Two waffles get their top side from this plate, which hangs in the lid of a household waffle maker and works at 190 °C. Datum: centre of the lower plate's top face, y back, z up. The lower plate has a 212.6 × 106 mm opening, 21 mm deep and divided at x 0, and a spill moat outside 226 × 146 mm. A 6 mm shaft at y 50, z 19 carries the plate between arms at x ±67.5. Their fingers rest on its back at y 10, z 4.5; their undersides, at z 13.9, must stop it after 4° of tilt. Two handle arms meet it at y −64, with screws at (x, z) (−74, 17.5), (−74, 25.5), (74, 17.5) and (64.5, 26) and a sensor lead at (74, 27); each brings up to 1.5 Nm. A 215 × 135 mm cover, a 6.5 mm heater, a 0.5 mm sheet shield, thermostat, fuse, conduit clip and earth lead sit on the back. Make 60,000 yearly.

Die-cast aluminium A380 with a PTFE coat suits a hot, studded plate with many fixing points.

- **Sealing:** the baking floor lies at z 2. A bead, 1.2 mm wide at its tip, reaches down to the lower plate round the opening and parts waffle from spill. Steam that gets under it leaves by the gap outside.
- **Studs:** 50, cored from behind to 2.2 mm where no rib or boss stands. The heater's rib runs between them.
- **Front:** an apron ends in a drip lip 1.5 mm below the lower plate's top face, over the moat. It stands 1.7 mm off the shoulder, so the plate can rise freely.
- **Back:** a rim to z 12.5 surrounds the cover and meets the arms after 4°. Two notches drain the well into the moat.
- **Handle posts:** at the right post's two upper holes, 10.8 × 4.7 mm of metal remains. 1,500 Nmm / 40 mm³ gives 38 MPa.
- **Shaft:** it lies in two grooved posts, 0.2 mm proud, so that saddles can squeeze it.

The model, in CadQuery:

```python
"""Upper plate."""

import cadquery as cq
from math import cos, radians, sqrt, tan

WALL = 2.5
GUIDE_D = 2.8
PITCH, FIRST_STUD, STUD, STUD_H, STUD_SLOPE = 20.5, 14.25, 15, 8.5, 22
HEATER_D = 6.5
HEATER_DEPTH = 7
HEATER_BEND = 12
HEATER_X, HEATER_Y, TAIL_X = FIRST_STUD + 3.5 * PITCH, 1.5 * PITCH, FIRST_STUD + PITCH / 2
GATE_LAND = 1.2
SHOULDER = (113, 73, 25)
CAVITY = (106.3, 53, 8)
EARTH_Y = 42
LAND, LID_RIM_Z, APRON_X = 2, 12.5, 81
LID_WELL = (108, 68, 20)
COVER_SCREWS, STRAP_Z = [(x * 86.5, y * 62.5) for x in (-1, 1) for y in (-1, 1)], 8
LID_BOSSES, LID_BOSS_Z = [(-65.5, -PITCH / 2), (65.5, -PITCH / 2), (0, 1)], 15
LID_GUIDES = [(x * (TAIL_X + PITCH), -PITCH / 2) for x in (-1, 1)]
THERMOSTAT_Y = -14
THERMOSTAT_Z = 13
STUD_L = 5
LID_FUSE_Y, LID_FUSE_Z, DRAIN_X = 18, 12.5, 40
LID_HOLE_X = -17
CLIP_REACH = 9
LID_CLIP, LID_CLIP_Z = (LID_HOLE_X + CLIP_REACH, 56.5), 17.2
SHAFT_Y = 50
SHAFT_Z = 19
SHAFT_D = 6
SADDLE_X, SADDLE_SPAN = 53.4, 15
POST_X = 69
POST_Y = -64
POST_T = 5
POST_SCREWS, SENSOR_AT = [(-74, 17.5), (-74, 25.5), (74, 17.5), (64.5, 26)], (74, 27)
UPPER_SHIELD = dict(t=0.5)
UP, DOWN = (0, 0, 1), (0, 0, -1)
UPPER_HOLES = ([((*p, LID_BOSS_Z), DOWN, 3, 6.5, True) for p in LID_BOSSES] + [((0, EARTH_Y, LID_BOSS_Z), DOWN, 4, 8.3, True)]
               + [((x * SADDLE_X, SHAFT_Y + y * SADDLE_SPAN / 2, SHAFT_Z + SHAFT_D / 2), DOWN, 3, 6.5, True) for x in (-1, 1) for y in (-1, 1)]
               + [((0, LID_FUSE_Y + y * SADDLE_SPAN / 2, LID_FUSE_Z), DOWN, 3, 6.5, True) for y in (-1, 1)]
               + [((0, THERMOSTAT_Y, THERMOSTAT_Z), DOWN, 4, STUD_L + 1.3, True), ((*LID_CLIP, LID_CLIP_Z), DOWN, 3, 6.5, True)]
               + [((*p, LAND), UP, 3.4, 8, False) for p in COVER_SCREWS]
               + [((x, POST_Y - 0.5, z), (0, 1, 0), 3.9, 7.5, False) for x, z in POST_SCREWS]
               + [((SENSOR_AT[0], POST_Y - 0.5, SENSOR_AT[1]), (0, 1, 0), 3.4, 7.5, False)])
THREAD_PITCH = {3: 0.5, 4: 0.7}


def slope(degrees):
    return tan(radians(degrees))


def inset(outline, by):
    return tuple(size - by for size in outline)


def placed(body, *points):
    """Copies of a body at the points."""
    return cq.Workplane().pushPoints(points).eachpoint(lambda loc: body.val().moved(loc), True)


def stack(*rows):
    """A loft through rounded rectangles: rows of (z, outline) or (z, outline, y of its middle)."""
    sections = [
        cq.Sketch().rect(2 * a, 2 * b).vertices().fillet(r).reset().moved(cq.Location(cq.Vector(0, sum(y), z)))
        for z, (a, b, r), *y in rows
    ]
    return cq.Workplane().placeSketch(*sections).loft(ruled=True)


def slab(outline, z0, z1, draft=0):
    """The outline at z0, run to z1 and narrowed by the draft."""
    return stack((z0, outline), (z1, inset(outline, abs(z1 - z0) * slope(draft))))


def rim(outline, z0, z1, draft):
    """A drafted rim with an upright land at the parting, where the gate is trimmed off."""
    return stack((z0, outline), (z0 + GATE_LAND, inset(outline, 0.03)), (z1, inset(outline, (z1 - z0) * slope(draft))))


def peg(d, z0, z1, draft=0):
    """A round of diameter d at z0, run to z1 and narrowed by the draft."""
    return turned((0, z0), (d / 2, z0), (d / 2 - abs(z1 - z0) * slope(draft), z1), (0, z1))


def guide(seat, floor, through):
    """A pin that rises from the floor through the sheet or board that lies at seat, with a lead-in."""
    way, r = 1 if seat > floor else -1, GUIDE_D / 2
    neck = seat + way * (through + 0.5)
    return turned((0, floor), (r + abs(seat - floor) * slope(1.5), floor), (r, seat), (r - 0.05, neck), (r - 0.5, neck + way), (0, neck + way))


def turned(*profile):
    return cq.Workplane("XZ").polyline(profile).close().revolve(360, (0, 0, 0), (0, 1, 0))


def drill_depth(d, depth, tapped):
    return depth + 2 * THREAD_PITCH[d] if tapped else depth


def bore(mouth, way, d, depth, tapped):
    r, end = (d - THREAD_PITCH[d] if tapped else d) / 2, drill_depth(d, depth, tapped)
    step = [(r, depth), (r, end)] if tapped else []
    drill = turned((0, 0), (d / 2, 0), (d / 2, depth), *step, (0, end + r * slope(31)))
    plane = cq.Plane(cq.Vector(*mouth), cq.Vector(1, 0, 0), cq.Vector(*way))
    return cq.Workplane(obj=drill.val().moved(plane.location))


def drilled(blank, holes):
    for hole in holes:
        blank = blank.cut(bore(*hole))
    return blank


def stud(wall, corner_r):
    """One stud, or with a wall the core behind it."""
    z0 = -WALL if wall else 0
    size = STUD - 2 * z0 * slope(STUD_SLOPE) - 2 * wall / cos(radians(STUD_SLOPE))
    body = cq.Workplane(origin=(0, 0, z0)).rect(size, size).extrude(STUD_H - wall - z0, taper=STUD_SLOPE)
    body = body.edges("not #Z").filter(lambda e: e.Center().x + e.Center().y < 1).fillet(1.2)
    body = body.edges("not #Z").filter(lambda e: e.Center().x + e.Center().y > 5).fillet(corner_r)
    if not wall:
        body = body.faces(">Z").edges().fillet(0.8)
        body = body.union(cq.Workplane().box(STUD + 2, STUD + 2, 0.2, centered=(True, True, False)).translate((0, 0, -0.2)))
        body = (
            body.faces("|Z").faces(">Z[1]").edges()
            .filter(lambda e: max(abs(e.Center().x), abs(e.Center().y)) < STUD / 2 + 0.5)
            .fillet(0.8)
        )
    return body


def studs(wall=0):
    """Two fields of 5 x 5; the four outer corners are rounder."""
    places = [(side, i, j) for side in (-1, 1) for i in range(5) for j in range(-2, 3)]
    turn = {(1, 2): 0, (-1, 2): 90, (-1, -2): 180, (1, -2): 270}
    inner, corner = stud(wall, 1.2).val(), stud(wall, 5 - wall).val()
    return cq.Workplane(obj=cq.Compound.makeCompound([
        (corner if i == 4 and abs(j) == 2 else inner).moved(
            cq.Location(cq.Vector(side * (FIRST_STUD + i * PITCH), j * PITCH, 0), cq.Vector(0, 0, 1), turn.get((side, j), 0))
        )
        for side, i, j in places
    ]))


def channel():
    """The rib that carries a heater. Cast with a wide groove, its lips are rolled down on the tube along the whole loop."""
    end, bend = HEATER_Y + HEATER_BEND + 2, HEATER_BEND
    loop = (
        cq.Workplane()
        .moveTo(TAIL_X, end)
        .lineTo(TAIL_X, HEATER_Y + bend).tangentArcPoint((bend, -bend))
        .lineTo(HEATER_X - bend, HEATER_Y).tangentArcPoint((bend, -bend))
        .lineTo(HEATER_X, bend - HEATER_Y).tangentArcPoint((-bend, -bend))
        .lineTo(bend - HEATER_X, -HEATER_Y).tangentArcPoint((-bend, bend))
        .lineTo(-HEATER_X, HEATER_Y - bend).tangentArcPoint((bend, bend))
        .lineTo(-TAIL_X - bend, HEATER_Y).tangentArcPoint((bend, bend))
        .lineTo(-TAIL_X, end)
    )
    r, centre = HEATER_D / 2, -HEATER_DEPTH
    mouth = centre - sqrt(r ** 2 - 1.5 ** 2)
    half = [(6.1, STUD_H - 2), (5.3, -9.25), (3.6, -10.9), (1.5, -10.9), (1.5, mouth)]
    return (
        cq.Workplane("XZ", origin=(TAIL_X, end, 0))
        .polyline([(-x, y) for x, y in reversed(half)] + half)
        .threePointArc((0, centre + r), (-1.5, mouth))
        .close()
        .sweep(loop)
    )


def cradle(top, foot):
    """A post with a groove across its end. What lies in it reaches top, 0.2 proud, so that a saddle squeezes it."""
    way, r = 1 if top > foot else -1, SHAFT_D / 2
    groove = (
        cq.Workplane("YZ", origin=(0, 0, top - way * r))
        .moveTo(r, 0)
        .lineTo(r + 0.2, 4 * way)
        .lineTo(-r - 0.2, 4 * way)
        .lineTo(-r, 0)
        .threePointArc((0, -r * way), (r, 0))
        .close()
        .extrude(5, both=True)
    )
    return slab((3.1, SADDLE_SPAN / 2 + 3.3, 3), top - 0.2 * way, foot, -1.5).cut(groove)


def on_grid(body):
    """Turns a body over, onto the underside of the plate."""
    return body.rotate((0, 0, 0), (0, 1, 0), 180).translate((0, 0, LAND))


def gridded(body, ribs):
    """Adds the studs to a plate, and cores them from behind wherever no rib or boss stands."""
    cores = on_grid(studs(2.2)).cut(ribs)
    return body.union(on_grid(studs())).cut(cores)


ribs = (
    on_grid(channel())
    .union(placed(peg(6.5, LID_BOSS_Z, LAND - STUD_H, -1.5), *LID_BOSSES))
    .union(placed(guide(LID_BOSS_Z, LAND, UPPER_SHIELD["t"]), *LID_GUIDES))
    .union(placed(cradle(SHAFT_Z + SHAFT_D / 2, LAND - STUD_H), (-SADDLE_X, SHAFT_Y), (SADDLE_X, SHAFT_Y)))
)

bead = (
    stack((LAND, inset(CAVITY, -2.5)), (0, inset(CAVITY, -1.4)))
    .cut(stack((LAND, inset(CAVITY, 0.8)), (0, inset(CAVITY, -0.2))))
    .union(slab((0.9, CAVITY[1], 0.8), LAND, LAND - 0.8, 20))  # score line between the waffles
)
drip_lip = stack((LAND, (APRON_X, 1.1, 1)), (0, (APRON_X - 0.6, 0.95, 0.8)), (-1.5, (APRON_X - 2.5, 0.75, 0.6)))

plate = (
    rim(SHOULDER, LAND, LID_RIM_Z, 13)
    .union(stack((LAND, (APRON_X, 3.4, 1), -73.4), (LID_RIM_Z, (APRON_X - 0.5, 1.8, 1), -71.5)))  # apron
    .cut(slab(LID_WELL, LID_RIM_Z, LAND + WALL, 3))
)
for x in (-DRAIN_X, DRAIN_X):  # the well drains into the moat
    plate = plate.cut(slab((1.5, 6, 0.5), LAND + WALL, LID_RIM_Z + 1, -3).translate((x, LID_WELL[1] + 2, 0)))
plate = (
    plate
    .union(placed(peg(9, THERMOSTAT_Z, LAND, -2), (0, THERMOSTAT_Y)))
    .union(placed(cradle(LID_FUSE_Z, LAND), (0, LID_FUSE_Y)))
    .union(placed(peg(6.5, LID_CLIP_Z, LAND, -1.5), LID_CLIP))
    .union(ribs)
    .union(placed(peg(8, LID_BOSS_Z, LAND, -2), (0, EARTH_Y)))
    .union(placed(peg(6.5, STRAP_Z, LAND, -3), *COVER_SCREWS))
    .union(placed(slab((9, POST_T / 2 - 0.2, 1), 30.2, LAND, -1), *[(x * POST_X, POST_Y + POST_T / 2) for x in (-1, 1)]))
    .cut(cq.Workplane().box(240, 160, 20).translate((0, 0, LAND - 10)))
    .union(bead)
    .union(drip_lip.translate((0, -75.7, 0)))
)

result = gridded(drilled(plate, UPPER_HOLES), ribs)
```
